The lid of an oil-filled distribution transformer closes the tank, carries the bushings and lifts out with core and coils. Positions are in mm from its centre, x lengthwise.

- Tank: gasket and stop bar follow an oval with end centres at x ±243; the bar has radius 182.
- 26 M10 bolts, evenly spaced on that oval at radius 198; their clips bear up to 16 mm outside them.
- 6 kV bushings: 74 mm holes at y 102, x −256, −20, 216.
- 400 V bushings: 28 mm holes at y −70, x −219, −101, 17, 196.
- Tap switch: 36 mm neck at (112, −22), with 8 mm keyways toward ±y, 14 mm from its axis.
- Filler, 52 mm bore (−319, −59); M30 gauge (295, −52); 20 mm thermometer well (−55, −5); M6 earth bolt (85, 203).
- Load: 27 kPa from below when hot; 30 kPa from above when switched off at −25 °C; 1,700 N at each of two lifting lugs.
- Outdoors. 1,500 a year.

With this many holes in one flat part, a laser-cut plate is the plain answer: all of them come from one setting, without dies. S235 lets lugs, filler neck and gauge socket be welded on.

The plate is 5 mm thick. Between the stop bars it spans 364 mm, so the gas bends it to 0.75 × 0.027 × 364²/5² = 107 MPa away from the holes, and in the cold the outer air bends it to 0.75 × 0.030 × 364²/5² = 119 MPa. A 3 mm plate would reach 331 MPa, above the yield of 235.

The outline is an octagon, 916 × 430 mm. It reaches at least 17 mm beyond the bolts, so the clips find plate over their full 16 mm. The bolt holes are 11 mm and lie 85 mm apart.

The switch's hole is 36.4 mm across and has two tongues that stand in the keyways. They keep the switch from turning when its nut is tightened or its handle is forced. The outer edges are broken by 0.5 mm, for hands and paint. The coat follows the welding. Two places are masked from it: the underside for 20 mm across round the M6 hole, since the earth joint needs bare steel, and the tongues, which have only 0.1 mm of play in the keyways.

The model, in build123d:

```python
"""Cover."""

from math import cos, degrees, pi, radians, sin, tan
from build123d import *

END_X = 243
EDGE_BREAK = 0.5
COVER_T = 5
COVER_R = 215
BOLT_R, BOLT_COUNT = 198, 26
BOLT_PITCH = (4 * END_X + 2 * pi * BOLT_R) / BOLT_COUNT
BOND_X = 85
BOND_COVER_Y = 203
BOND_M = 6
HV_X, HV_PITCH, HV_Y = -20, 236, 102
HV_HOLE = 74
LV_X, LV_PITCH, LV_Y, NEUTRAL_X = -101, 118, -70, 196
LV_HOLE = 28  # tank hole for a 1 kV 250 A bushing
FILLER_X = -319
FILLER_Y = -59
NECK_D = 60
NECK_WALL = 4
GAUGE_X = 295
GAUGE_Y = -52
GAUGE_M = 30
POCKET_X = -55
POCKET_Y = -5
POCKET_D = 20
TAP_X = 112
TAP_Y = -22
SWITCH_M = 36
KEY_W, KEY_R, KEY_PLAY = 8, 14, 0.1  # the switch's keyways: width, distance from its axis, and the tongues' play in them
CLEAR = {4: 4.5, 5: 5.5, 6: 6.6, 8: 9, 10: 11, 12: 13}


def polar(r, angle):
    return r * cos(radians(angle)), r * sin(radians(angle))


def outline(*corners, plane=Plane.XY):
    """A closed outline of corners (u, v) or (u, v, radius)."""
    with BuildSketch(plane) as sketch:
        with BuildLine():
            Polyline(*[c[:2] for c in corners], close=True)
        make_face()
        for u, v, radius in (c for c in corners if len(c) == 3):
            fillet(sketch.vertices().sort_by_distance((u, v, 0))[0], radius)
    return sketch.sketch


def octagon(r):
    """An eight-sided plate that stands r beyond the centres of the round ends."""
    c = r * tan(radians(22.5))
    half = [(END_X + c, -r), (END_X + r, -c), (END_X + r, c), (END_X + c, r)]
    return outline(*half, *[(-x, -y) for x, y in half])


def keyed_hole(play):
    """Hole with two tongues for the neck of the tap switch."""
    with BuildSketch() as sketch:
        Circle(SWITCH_M / 2 + play)
        with PolarLocations(KEY_R + play, 2, 90):
            Rectangle(KEY_W, KEY_W - KEY_PLAY, align=(Align.MIN, Align.CENTER), mode=Mode.SUBTRACT)
        fillet(sketch.vertices().sort_by_distance((0, 0, 0))[:4], 0.5)
    return sketch.sketch


def bolt_places():
    """(x, y, outward angle) of the cover bolts, evenly spaced round the oval from its +x end."""
    arc, half = pi * BOLT_R / 2, []
    for k in range(BOLT_COUNT // 2):
        s = k * BOLT_PITCH
        straight = min(max(s - arc, 0), 2 * END_X)
        angle = degrees((s - straight) / BOLT_R)
        x, y = polar(BOLT_R, angle)
        half.append((x + END_X - straight, y, angle))
    return half + [(-x, -y, angle + 180) for x, y, angle in half]


BOLTS = bolt_places()
HV_PLACES = [(HV_X + k * HV_PITCH, HV_Y) for k in (-1, 0, 1)]
LV_PLACES = [(LV_X + k * LV_PITCH, LV_Y) for k in (-1, 0, 1)] + [(NEUTRAL_X, LV_Y)]

with BuildPart() as part:
    extrude(octagon(COVER_R), COVER_T)
    chamfer(part.edges().filter_by(Plane.XY), EDGE_BREAK)
    with Locations(*[(x, y) for x, y, _ in BOLTS]):
        Hole(CLEAR[10] / 2)
    with Locations(*HV_PLACES):
        Hole(HV_HOLE / 2)
    with Locations(*LV_PLACES):
        Hole(LV_HOLE / 2)
    for x, y, d in ((FILLER_X, FILLER_Y, NECK_D - 2 * NECK_WALL), (GAUGE_X, GAUGE_Y, GAUGE_M + 1), (POCKET_X, POCKET_Y, POCKET_D + 0.4), (BOND_X, BOND_COVER_Y, CLEAR[BOND_M])):
        with Locations((x, y)):
            Hole(d / 2)
    extrude(Pos(TAP_X, TAP_Y) * keyed_hole(0.2), COVER_T, mode=Mode.SUBTRACT)

result = part.part
```
